- A fuel cell under a drone blows off wet hydrogen through two outlets in the side of its sheet cover. This part covers one outlet and leads gas and water away.
- Datum: the outlet, a 6 mm hole in a flat upright wall of thin anodised aluminium.
- The flow has to leave toward the module's middle, where the rotors' air carries it off. The middle lies to the left of one outlet and to the right of the other; one shape should serve both.
- Flat wall free round the outlet: 105 mm toward the middle, 81 mm toward the end, 51 mm up, 46 mm down.
- The wall behind can take no screws.
- Load: its own weight at 3 g, and downwash.
- Outdoors, damp inside. 4 a year.

Water must never stand in the hood, and the same part has to work either way up. I make it symmetrical about its mid-height: 40 mm high, about 105 mm long and 49 mm deep, with 1.5 mm walls.

The outlet slot in the flat end is 6 mm wide and runs the full 37 mm of inside height. Whichever face is down, water drains over no sill. Its 222 mm² are nearly eight times the outlet's 28 mm², so it hardly holds the gas back.

The opening in the back is 12 mm wide and just as high as the inside. The purge outlet lies 15 mm above the hood's middle on one side; on the other, with the hood turned over, it meets the opening's other half.

The rest of the back is a flat face for double-sided tape, as the wall takes no screws. For four a year, a closed shape like this is printed in PA12; loose powder leaves by the two openings.

The part in CadQuery (millimetres):

```python
"""Purge hood. Its back lies on x = 0, over a purge valve's outlet. z = 0 is its mid-height: the outlet's centre lies at y = 0, z = 15, or at z = -15 with the hood turned over; the module's middle lies toward -y. Gas and water leave by the slot in its flat end, into the rotors' air."""

import math
import cadquery as cq

CELL_W = 200
SHELL_T = 1.5
FAN_Y = 135
COWL_D = 166
BULGE_X = 149
BULGE_FROM = 106
BULGE_H = 40
PURGE_D = 6

inside = BULGE_H - 2 * SHELL_T
radius = COWL_D / 2
centre_x = BULGE_X - (COWL_D + CELL_W) / 2
end_y = BULGE_FROM - FAN_Y

hood = (
    cq.Workplane("XY")
    .workplane(offset=-BULGE_H / 2)
    .moveTo(0, end_y)
    .lineTo(centre_x + math.sqrt(radius**2 - end_y**2), end_y)
    .threePointArc((centre_x + radius, 0), (0, math.sqrt(radius**2 - centre_x**2)))
    .close()
    .extrude(BULGE_H)
    .shell(-SHELL_T)
)
hood = hood.cut(cq.Workplane("XY").box(4 * SHELL_T, 2 * PURGE_D, inside))
hood = hood.cut(
    cq.Workplane("XY")
    .box(PURGE_D, 4 * SHELL_T, inside)
    .translate((SHELL_T + PURGE_D / 2, end_y, 0))
)

result = hood
```
